- The gap between a plug-in module's shell and its cage leaks at 10 GHz; this part bridges it with many earthing contacts.
- Datum, mm: x back from the cage's stop, z up from the shell's underside, y from centre.
- Shell outside: 13.55 x 8.55. Neck to wrap: 13.45 x 8.45, corners R0.5, x 4.5–6.05; ahead of that it is 0.5 deeper all round.
- A nib on each side of the neck at x 5.1, z 4.275: 0.4 long, 1.1 high, 0.1 proud.
- The neck's top has a hollow 1.6 wide at the centre, 0.3 deeper than two sheets.
- Cage: about 0.2 clear of the shell on every side. Contacts may get pressed flat by handling.
- Underneath, a latch 4.4 wide must be kept in, while its post, 2.65 wide, x 2.5–5.25, passes through.
- Total push into the cage should stay a few newtons.
- 500,000 a year.

The neck sits 0.05 mm below the shell, so the band is 0.05 mm strip, 301 stainless spring steel from a progressive die. Sixteen fingers point forward: six on top, three on each side and four below, two either side of the latch.

Each rises at 11° to a crest 0.37 mm out, 2.3 mm from its root, so that it enters the cage smoothly, then falls away. Pressed flat it reaches about 3 x 190,000 x 0.05 x 0.37 / (2 x 2.3²) = 1,000 MPa, so I ask for hard strip. Twice the thickness would double that and leave fingers bent. In the cage they give about 0.15 N each. Between neighbouring fingers the slits end round. Beside the tongue, at the band's corners and at the seam the fingers' roots are still drawn square, where a finger pressed flat could crack; they need R0.1 before the die is made.

The band closes on top, one end joggled under the other for a laser weld over the hollow. Slots drop over the nibs. A tongue 4.2 wide covers the latch, with a window 3.05 wide for its post.

The model, in CadQuery:

```python
"""EMI collar. Built about the middle of the neck."""

from math import radians, tan
import cadquery as cq

WIDTH = 13.55
HEIGHT = 8.55
PLAY = 0.1
RUN = 0.15
STRIP, BEND_R, NECK_X, SEAM_GAP = 0.05, 0.5, 6.05, 0.2
SLIT_X, ROOT_X, CREST_X, TIP_X, RISE, FALL = 4.3, 4, 2, 1.2, 11, 20
TOP_PITCH, TOP_FINGER, SIDE_PITCH, SIDE_FINGER = 2.1, 1.65, 2.5, 2.15
NIB_X, NIB_L, NIB_H = 5.1, 0.5, 1.3
COLLAR_END = NECK_X - PLAY
TONGUE_X = 0.2
TONGUE_W = 4.2
LAP = 0.7
POST_X = 2.5 + RUN
POST_L = 2.6
POST_W = 2.65
WINDOW_X, WINDOW_W = (POST_X - 0.3, POST_X + POST_L + RUN), POST_W + 0.4  # in the collar


def finger_places():
    """For each of the collar's faces: its turn about x from the top, its distance from the middle, its fingers' places and width."""
    top = [(k - 2.5) * TOP_PITCH for k in range(6)]
    side = [-SIDE_PITCH, 0, SIDE_PITCH]
    return [(0, HEIGHT / 2, top, TOP_FINGER), (90, WIDTH / 2, side, SIDE_FINGER), (270, WIDTH / 2, side, SIDE_FINGER),
            (180, HEIGHT / 2, top[:2] + top[4:], TOP_FINGER)]  # the underside's


crest, seam, top = (ROOT_X - CREST_X) * tan(radians(RISE)), SEAM_GAP / 2, HEIGHT / 2
finger = (
    cq.Wire.makePolygon([
        cq.Vector(SLIT_X, 0),
        cq.Vector(ROOT_X, 0),
        cq.Vector(CREST_X, crest),
        cq.Vector(TIP_X, crest - (CREST_X - TIP_X) * tan(radians(FALL))),
    ])
    .fillet(BEND_R + STRIP / 2)
    .offset2D(STRIP / 2, "intersection")[0]
)

length = COLLAR_END - SLIT_X
section = cq.Workplane("YZ", origin=(SLIT_X, 0, 0))
collar = (
    section.rect(WIDTH, HEIGHT).extrude(length)
    .edges("|X").fillet(BEND_R + STRIP)
)
inside = (
    cq.Workplane("YZ", origin=(SLIT_X, 0, 0))
    .rect(WIDTH - 2 * STRIP, HEIGHT - 2 * STRIP).extrude(length)
    .edges("|X").fillet(BEND_R)
)
gap = (
    cq.Workplane("YZ", origin=(SLIT_X, 0, 0))
    .center(0, HEIGHT / 2).rect(SEAM_GAP, HEIGHT).extrude(length)
)
# One end laps under the other
lap = (
    cq.Workplane("YZ", origin=(SLIT_X, 0, 0))
    .polyline([(seam, top), (-seam, top - STRIP), (-LAP, top - STRIP), (-LAP, top - 2 * STRIP), (-seam, top - 2 * STRIP), (seam, top - STRIP)])
    .close().extrude(length)
)
collar = collar.cut(inside).cut(gap).union(lap)

for turn, far, places, width in finger_places():
    blade = (
        cq.Workplane("XY").add(finger).toPending()
        .extrude(width / 2, both=True)
        .rotate((0, 0, 0), (1, 0, 0), 90)
    )
    for y in places:
        collar = collar.union(blade.translate((0, y, far - STRIP / 2)).rotate((0, 0, 0), (1, 0, 0), turn))
    # Round ends of the slits
    slit_ends = (
        cq.Workplane("XY", origin=(0, 0, far))
        .pushPoints([(SLIT_X, (a + b) / 2) for a, b in zip(places, places[1:]) if a != -b])
        .circle((places[1] - places[0] - width) / 2)
        .extrude(2 * STRIP, both=True)
        .rotate((0, 0, 0), (1, 0, 0), turn)
    )
    collar = collar.cut(slit_ends)

# Tongue under the latch, with a window for the post
tongue = (
    cq.Workplane("XY", origin=(TONGUE_X, 0, -HEIGHT / 2))
    .box(SLIT_X - TONGUE_X, TONGUE_W, STRIP, centered=(False, True, False))
)
window = (
    cq.Workplane("XY", origin=(WINDOW_X[0], 0, -HEIGHT / 2))
    .box(WINDOW_X[1] - WINDOW_X[0], WINDOW_W, STRIP, centered=(False, True, False))
    .edges("|Z").fillet(0.2)
)
nibs = (
    cq.Workplane("XZ").center(NIB_X, 0)
    .slot2D(NIB_H, NIB_L, 90).extrude(WIDTH, both=True)
)
collar = collar.union(tongue).cut(window).cut(nibs)

result = collar
```
